The lower end of a sealant valve needs closing, with a way out to the needle. Heights are from the body's lower end face, up positive.

- **Body:** outside thread M24 x 1 from 2.5 to 10 mm, then a shoulder at 12 mm. The body is 32 mm in diameter, which you shouldn't exceed.
- **Seat:** a loose PTFE ring, 17.9 mm outside, 13 mm at its mouth. It sticks out of the body to -1 mm, and your piece must hold it in.
- **Poppet:** 13 mm in diameter; it moves down to -9.5 mm when open, and sealant flows round it.
- **Needle adapter:** outside thread M8 x 1, 8.4 mm long, sealed by a flat ring of 12 mm outside diameter against your lower face. Keep that face above -26 mm.

Sealant pressure reaches 5.2 bar. The piece is unscrewed by hand for cleaning. Thirty a year.

All features share one axis and all but the knurl are round, so the cap is turned and knurled from 6061 bar, from both ends, and anodised.

Inside, an M24 x 1 thread leads to a flat ring at -1 mm. That ring meets the PTFE seat while the body's end is still 1 mm away, so tightening the cap clamps the seat and nothing else. Below it a 15 mm chamber goes down to -11 mm. The open poppet keeps 1.5 mm under it and 1 mm all round, a passage of 44 mm². The M8 x 1 thread for the adapter is 12 mm long and opens into the chamber.

Outside, the cap is 30 mm in diameter, which leaves 3 mm of wall over the large thread, and 2.8 mm under the knurl's grooves. Pressure pushes it off with at most 0.52 x 452 mm² = 235 N, little for that thread. It tapers to 16 mm at the tip, so the needle is easier to see. The lower face at -23 mm is wide enough for the 12 mm sealing ring.

Fingers with sealant on them slip on a smooth outside, and a cap without a grip couldn't be relied on to unscrew by hand. So the 30 mm diameter has a straight knurl of 1 mm pitch, from -6 to 10 mm, rolled before the inside is bored. It raises the diameter to about 30.5 mm, still within the body's 32 mm.

The model, in build123d:

```python
"""Outlet cap."""

from types import SimpleNamespace as Sizes
from build123d import *

RIGHT = (1, 0, 0)
BACK = (0, 1, 0)
UP = (0, 0, 1)
KNURL = Sizes(d=30.5, ridges=94, deep=0.45, z=(-6, 10))  # straight, 1 mm pitch, rolled on the 30 mm diameter; d is over the ridges
OUTLET_OUTSIDE = [(7.5, -23), (8, -22.5), (8, -17), (15, -7), (15, KNURL.z[0]), (KNURL.d / 2, KNURL.z[0]), (KNURL.d / 2, KNURL.z[1]), (15, KNURL.z[1]),
                  (15, 11), (14.5, 11.5)]
OUTLET_BORES = dict(tip=(8, -11), chamber=(15, -1), core=(23, 0.7), thread=(24, 11.5))


def on(at, way=UP, x=None):
    """A place at a point, with its z along way."""
    return Plane(Vector(at), x or (BACK if way[0] else RIGHT), way).location


def turned(outside, bores=(), at=(0, 0, 0), way=UP, mode=Mode.ADD):
    """Revolves an (r, z) outline, given from the bottom up, round stepped bores (diameter, upper end, and a cone's diameter there)."""
    inside, z = [], outside[0][1]
    for d, top, *cone in bores or [(0, outside[-1][1])]:
        inside, z = inside + [(d / 2, z), ((cone or [d])[0] / 2, top)], top
    with BuildSketch(Plane(on(at, way) * Plane.XZ.location)) as section:
        Polygon(*outside, *reversed(dict.fromkeys(inside)), align=None)
    revolve(section.sketch, Axis(at, way), mode=mode)


with BuildPart() as cap:
    turned(OUTLET_OUTSIDE, OUTLET_BORES.values())
    with BuildSketch(Plane.XY.offset(KNURL.z[0])):  # the knurl's grooves
        with PolarLocations(KNURL.d / 2, KNURL.ridges):
            RegularPolygon(KNURL.deep, 4)
    extrude(amount=KNURL.z[1] - KNURL.z[0], mode=Mode.SUBTRACT)

result = cap.part
```
